The rod of a short air cylinder joins its piston to the customer's tool. Lengths run forward from the face where it bears on the piston.

- Piston: 6 mm H7 hole, 4.1 mm through, ending in an 8 mm countersink at 90°. The joint must be airtight and flush.
- Guide bush: 10.02 mm bore.
- With the rod in, the wiper's edge is at 27.7 mm and the housing's front face at 29.5 mm.
- The rod seal slides on from the tool end; its lips are 9.6 and 9.7 mm when free.
- Tool end: male M8 × 1.25 (ISO 4395), and a hold for a spanner outside the housing.
- Tip no further than 52 mm.
- 314 N push, 236 N pull, 1.1 kN peaks at the stops, 5 N sideways at the tip.
- Greased, -20 to 80 °C; 8,000 a year.

I turn it from 304 stainless, which needs no plating against rust, and grind it to 9.97 mm for 0.05 mm of play in the bush.

The body is 34.5 mm long, so its front shoulder stands 5 mm outside the housing. Two flats, 8 mm across and 4.8 mm long, fit there wholly in the open. Their edges could cut the seal. A 30° cone therefore brings the shoulder down to 9.2 mm, below the lips' free size, and a 45° ramp behind each flat lifts them again. Each ramp starts on the flat itself and ends 1 mm in front of the wiper. A 30° ramp with the same end would start 0.4 mm above the flat, which would leave a square step at both corners of the flat's end; it would reach the full 9.97 mm and could nick a lip.

The M8 end is 12 mm long, with a 6.2 mm relief. That neck has 30 mm², so even a 1.1 kN peak gives only 36 MPa.

At the piston, a 6.03 mm spigot is a press fit, and its end is riveted into the countersink, which takes the pull.

CAD program (CadQuery, mm):

```python
"""Piston rod. With riveted False: the rod as machined, its spigot long enough to give the head."""

import math
import cadquery as cq

LENGTH = 37.5
FLOOR_Z = 3  # rear wall
BUFFER_T = 2
PISTON_Z = FLOOR_Z + BUFFER_T  # the piston's rear face, rod in
CHAMFER = 0.3  # lead-in of fitted pieces
BREAK = 0.2  # hidden edges
BUFFER_LIP_T = 0.6  # inner lip, which snaps behind a bead
BEAD_L = 0.5
HUB_L = BUFFER_LIP_T + BEAD_L
HOLLOW_Z = 3
CORE_BORE_D = 6  # H7
RIVET_D = 8  # flush countersunk head at 90 degrees
RIVET_GRIP = HUB_L + HOLLOW_Z
ROD_D = 10
ROD_PLAY = 0.03  # ground to f8
ROD_OUT = 5  # front shoulder before the housing, rod in
ROD_Z = PISTON_Z + HOLLOW_Z
ROD_L = LENGTH + ROD_OUT - ROD_Z
STUD_D = 8
STUD_L = 12
STUD_CHAMFER = 1
NECK_D, NECK_L = 6.2, 2  # thread relief
FLATS_AF, FLATS_L = 8, 4.8  # for an 8 mm spanner up to 4.5 thick
LEAD_IN, LEAD_ANGLE = 0.7, 30  # the cone at the shoulder lifts the seal's lips
LEAD_SLOPE = math.tan(math.radians(LEAD_ANGLE))
SPIGOT_TIGHT = 0.03  # press fit in the core
SPIGOT_D = CORE_BORE_D + SPIGOT_TIGHT


def spigot_length():
    """Length of the rod's spigot before riveting, from the volume of the head."""
    spigot, head = SPIGOT_D / 2, RIVET_D / 2
    cone = (head - spigot) * (head**2 + head * spigot - 2 * spigot**2) / 3
    return round(RIVET_GRIP + cone / spigot**2, 1)


riveted = True

rod, spigot, head = (ROD_D - ROD_PLAY) / 2, SPIGOT_D / 2, RIVET_D / 2
stud, neck, tip = STUD_D / 2, NECK_D / 2, ROD_L + STUD_L
flat, flat_end = FLATS_AF / 2, ROD_L - FLATS_L
if riveted:
    tail = [(0, -RIVET_GRIP), (head, -RIVET_GRIP), (spigot, head - spigot - RIVET_GRIP)]
else:
    tail = [(0, -spigot_length()), (spigot - CHAMFER, -spigot_length()), (spigot, CHAMFER - spigot_length())]
piston_rod = (
    cq.Workplane("XZ")
    .polyline([*tail, (spigot, 0), (rod - BREAK, 0), (rod, BREAK), (rod, ROD_L - LEAD_IN), (rod - LEAD_IN * LEAD_SLOPE, ROD_L),
               (neck, ROD_L), (neck, ROD_L + NECK_L), (stud, ROD_L + NECK_L + stud - neck),
               (stud, tip - STUD_CHAMFER), (stud - STUD_CHAMFER, tip), (0, tip)])
    .close()
    .revolve(360, (0, 0, 0), (0, 1, 0))
)

# Spanner flats, each with a ramp at 45 degrees that starts on the flat and lifts the seal's lips
flat_cut = (
    cq.Workplane("XZ")
    .polyline([(flat, ROD_L), (flat, flat_end), (ROD_D, flat_end + flat - ROD_D), (ROD_D, ROD_L)])
    .close()
    .extrude(rod, both=True)
)
piston_rod = piston_rod.cut(flat_cut).cut(flat_cut.mirror("YZ"))

result = piston_rod
```
